Design the rim and body of a 252 mm drive wheel for an 18 kg robotic mower; 16,000 a year, running in wet grass and soil. Measured inward from the wheel's outer face, a steel hub with a hexagon 19.08 across flats has its 34 mm flange at 30 to 33 mm, a 204 mm trim is clamped at 15.5 mm with its edge resting at 3.2 mm and its pockets reaching in to 19 mm, and the drive's housing begins at 35 mm. The trim has three notches, 120 degrees apart, that reach in to a radius of 85 mm, widen from 20 mm there to 46 mm at the trim's edge, and should be filled flush, and a soft tread, 34 mm wide and 7.4 mm thick over its lugs, is bonded round the outside; the wheel must take 9 Nm and, at worst, the whole weight of 180 N.

PP-GF30 is stiff, doesn't swell in wet grass, and bonds to a TPE tread moulded over it in a second shot. The wheel is a dish of about 3 mm walls: a web at the back, a ring up to the face, and the rim. It opens straight along the axle.

The hexagon is 19.00 across, so the hub presses in 0.08 mm tight. At 9 Nm its flats press on the plastic with about 9,000 / (6 x 13.9 x 5.5 x 2.75) = 7 MPa, which is low for this material. The hub's flange sits in a pocket at the back.

Nine ribs, 9.5 mm high, stiffen the web against side loads. Three hollow blocks rise through the trim's notches to the face and also stop the trim from turning. The tread's bed tapers by about 1 degree for release, and a 1.4 mm step in the face gives its edge a shoulder.

The part in CadQuery (millimetres):

```python
"""Front wheel. z runs outward along the axle from the outer face, so the brief's depths are negative here."""

import math
import cadquery as cq

FRONT_R = 126


def tan(degrees):
    return math.tan(math.radians(degrees))


def polar(r, angle, x=0, y=0):
    return x + r * math.cos(math.radians(angle)), y + r * math.sin(math.radians(angle))


def across(points):
    """The points and their mirror images about the sketch's second axis; of half an outline, the whole."""
    return [*points, *((-p[0], *p[1:]) for p in reversed(points))]


def outline(points, grow=0):
    """Corners (u, v) or (u, v, radius) of a rounded polygon; a convex, counterclockwise one can be moved outward by grow."""
    corners = [cq.Vector(p[0], p[1]) for p in points]
    grown = []
    for k, p in enumerate(points):
        a = (corners[k] - corners[k - 1]).normalized()
        b = (corners[(k + 1) % len(points)] - corners[k]).normalized()
        c = corners[k] + cq.Vector(a.y + b.y, -a.x - b.x) * (grow / (1 + a.dot(b)))
        r = p[2] if len(p) > 2 else 0
        grown.append((c.x, c.y, r and max(r + grow, 0.3)))
    return grown


def wire(points, plane="XY", offset=0, grow=0):
    """A rounded polygon. A radius too large for its corner runs to the middle of the shorter side."""
    points = outline(points, grow)
    sketch = cq.Workplane(plane).workplane(offset=offset)
    for k, (u, v, r) in enumerate(points):
        c = cq.Vector(u, v)
        a, b = (cq.Vector(*points[m % len(points)][:2]) - c for m in (k - 1, k + 1))
        half = a.getAngle(b) / 2
        r = min(r, 0.48 * min(a.Length, b.Length) * math.tan(half))
        a, b = a.normalized(), b.normalized()
        start = c + a * (r / math.tan(half))
        sketch = sketch.lineTo(start.x, start.y) if k else sketch.moveTo(start.x, start.y)
        if r:
            middle = c + (a + b).normalized() * (r / math.sin(half) - r)
            end = c + b * (r / math.tan(half))
            sketch = sketch.threePointArc((middle.x, middle.y), (end.x, end.y))
    return sketch.close()


def prism(points, start, end, plane="XY", grow=0, draft=0):
    """A rounded polygon on a plane, extruded from start to end along its normal; with draft it narrows toward end."""
    first = wire(points, plane, start, grow)
    if not draft:
        return first.extrude(end - start)
    last = wire(points, plane, end, grow - abs(end - start) * tan(draft))
    return cq.Workplane(obj=cq.Solid.makeLoft([first.val(), last.val()], True))


def pin(start, end, d, draft):
    """A round core pin on the axle, d across at start, that narrows toward end."""
    length = end - start
    return cq.Workplane(obj=cq.Solid.makeCone(d / 2, d / 2 - length * tan(draft), length, cq.Vector(0, 0, start)))


def turned(profile):
    """A profile of (r, z) or (r, z, corner radius), revolved about z."""
    return wire(profile, "XZ").revolve(360, (0, 0), (0, 1))


def spokes(shape, count, first=0):
    return cq.Workplane().newObject(
        [shape.rotate((0, 0, 0), (0, 0, 1), first + 360 * k / count).val() for k in range(count)]
    )


def boss(start, end, d, draft):
    """A pin, given by its size at end instead of at start."""
    return pin(start, end, d + 2 * abs(end - start) * tan(draft), draft)


FRONT = "YZ"  # sketches in y, z; offsets run along x
FRONT_WHEEL = (FRONT_R, 102, 85)
TREAD, LUG_HEIGHT, TYRE_WALL = 34, 5, 2.4
HUB_TOP = -15.5
HUB_SEAT = -33
HUB_HEX, HUB_FLANGE_D, HUB_FLANGE_T = 19, 34, 3


def notch(trim_r, notch_r):
    flare = 0.36 * (trim_r - notch_r) + 0.085 * trim_r
    return [(notch_r, -10, 2), (trim_r + 6, -12 - flare * 1.25), (trim_r + 6, 12 + flare * 1.25), (notch_r, 10, 2)]


def tyre_bed(rim):
    """Where wheel and tyre meet: a step in the outer face, and the rim."""
    return [(rim - 4, 0), (rim - 3.9, -1.4), (rim - 0.6, -1.4), (rim, -TREAD)]


def hexagon(flats):
    return [polar(flats / math.sqrt(3), 60 * k) for k in range(6)]


def wheel(r, trim_r, notch_r):
    rim, seat, pocket = r - LUG_HEIGHT - TYRE_WALL, HUB_SEAT + HUB_FLANGE_T, HUB_FLANGE_D / 2 + 0.8
    body = turned([
        (0, HUB_TOP), (14, HUB_TOP), (14.2, seat + 3), (pocket + 2.8, seat + 3), (pocket + 2.9, 3 - TREAD),
        (trim_r - 4, 3 - TREAD, 2), (trim_r - 3, -3.2), (trim_r + 0.6, -3.2), (trim_r + 0.8, 0), *tyre_bed(rim),
        (rim - 3, -TREAD), (rim - 3.5, -3.6, 2), (trim_r + 4.6, -3.6, 3), (trim_r, -8.4, 3),
        (trim_r - 0.9, -TREAD, 3), (0, -TREAD),
    ])

    corner = notch(trim_r, notch_r)
    inside = turned([(0, -TREAD), (trim_r - 2, -TREAD), (trim_r - 2, -5), (trim_r + 2, -5), (trim_r + 2, 1), (0, 1)])
    walls = prism(corner, 1 - TREAD, 0, grow=0.5, draft=1).intersect(inside)
    hollow = prism(corner, -TREAD - 1, -3, grow=-2.6, draft=1).intersect(pin(-TREAD - 2, 1, 2 * trim_r + 4, 1))
    body = body.union(spokes(walls, 3, 90)).cut(spokes(hollow, 3, 90))

    rib = across([(1, -21.5), (1.2, 3 - TREAD, 1.2), (3.8, 3 - TREAD), (3.8, 2 - TREAD)])
    body = body.union(spokes(prism(rib, 12, trim_r - 2.5, FRONT), 6))
    body = body.union(spokes(prism(rib, 12, notch_r + 1, FRONT), 3, 90))

    return (
        body.cut(prism(hexagon(HUB_HEX), HUB_SEAT, HUB_TOP + 1))
        .cut(boss(-TREAD - 1, seat, 2 * pocket, 2))
        .cut(prism(hexagon(HUB_HEX + 1.6), seat - 0.2, seat + 0.9, draft=45))
    )


result = wheel(*FRONT_WHEEL)
```
